A servo motor's rotor core is made of two packs, each 32.5 mm long, of 0.5 mm sheets; this is the sheet. It carries eight glued magnets, 18 mm wide, whose flat backs lie 23.5 mm from the axis. The shaft seat is 24.03 mm across with a slot 4 mm wide, its floor 10.4 mm from the axis. The two packs' magnets must stand 7.5° apart to smooth the torque, and we want one sheet for both packs. Each pack has to leave the press in one piece and then be pressed on the shaft. The peak torque of 12 N m is shared by 130 sheets, at up to 3,000 rpm, warm and dry. The first sheet of each pack is a part of its own, pierced where this one locks, so that a pack doesn't hold on to the pack before it in the die. With 128 of this sheet in every motor, that makes 2.56 million a year.

At 2.56 million a year everything has to happen in the die, so the sheet is stamped from M400-50A with no later work. Four half-sheared pips, 2 mm across and 0.3 high on a 36 mm circle, lock each sheet into the one before.

The magnet flats are turned 3.75° from the tongue. Turn the second pack over and its flats lie 3.75° the other way, which gives the 7.5° from a single sheet.

The 24.00 mm bore presses onto the seat with 0.03 mm. A tongue 3.9 mm wide and 1.2 mm high enters the shaft's slot, clears its floor by 0.4 mm and sets the angle. It could carry the torque alone: 12/130/0.0113 = 8.2 N on 0.52 mm² is 15.7 MPa.

Between the flats stand corners 0.8 mm high. They place each magnet with 0.1 mm a side while the glue sets.

The part in build123d (millimetres):

```python
"""Rotor lamination. The core is two like packs. The rear one is turned over, which offsets its row of magnets against cogging."""

from math import cos, radians, sin
from build123d import *

SHEET = 0.5
INTERLOCK_D = 2
INTERLOCK_H = 0.3
POLES = 8
CORE_FLATS = 47
CORE_BORE = 24
SKEW = 7.5
MAGNET_W = 18
PIP_H = 0.8
PIP_PLAY = 0.1
TONGUE_W = 4
TONGUE_H = 1.2
ROTOR_INTERLOCK_CIRCLE, ROTOR_INTERLOCK_COUNT = 36, 4
DOWN = (Align.CENTER, Align.CENTER, Align.MAX)


def polar(radius, angle):
    return radius * cos(radians(angle)), radius * sin(radians(angle))


def ring_of(circle, count, first=0):
    return [polar(circle / 2, first + 360 * k / count) for k in range(count)]


ROTOR_INTERLOCKS = ring_of(ROTOR_INTERLOCK_CIRCLE, ROTOR_INTERLOCK_COUNT, 45)


def turned(points, angle):
    c, s = cos(radians(angle)), sin(radians(angle))
    return [(x * c - y * s, x * s + y * c, *rest) for x, y, *rest in points]


def rotor_corners():
    """Eight flats for the magnets, with a locating pip between each two, half the skew off the tongue."""
    flat, edge = CORE_FLATS / 2, MAGNET_W / 2 + PIP_PLAY
    seat = [(flat + PIP_H, -edge), (flat, -edge), (flat, edge), (flat + PIP_H, edge)]
    return [p for k in range(POLES) for p in turned(seat, SKEW / 2 + 360 * k / POLES)]


def rotor_bore():
    with BuildSketch() as bore:
        Circle(CORE_BORE / 2)
        with Locations((CORE_BORE / 2, 0)):
            Rectangle(2 * TONGUE_H, TONGUE_W - 0.1, mode=Mode.SUBTRACT)
    return bore.sketch


def rotor_outline():
    with BuildSketch() as outline:
        Polygon(*rotor_corners(), align=None)
        add(rotor_bore(), mode=Mode.SUBTRACT)
    return outline.sketch


outline = rotor_outline()
interlocks = ROTOR_INTERLOCKS
first = False

with BuildPart() as sheet:
    extrude(outline, SHEET)
    if first:
        with Locations(*interlocks):
            Hole(INTERLOCK_D / 2)
    else:
        with Locations(*interlocks):
            Cylinder(INTERLOCK_D / 2, INTERLOCK_H, align=DOWN)
        with Locations(*[(x, y, SHEET) for x, y in interlocks]):
            Cylinder(INTERLOCK_D / 2, INTERLOCK_H, align=DOWN, mode=Mode.SUBTRACT)

result = sheet.part
```
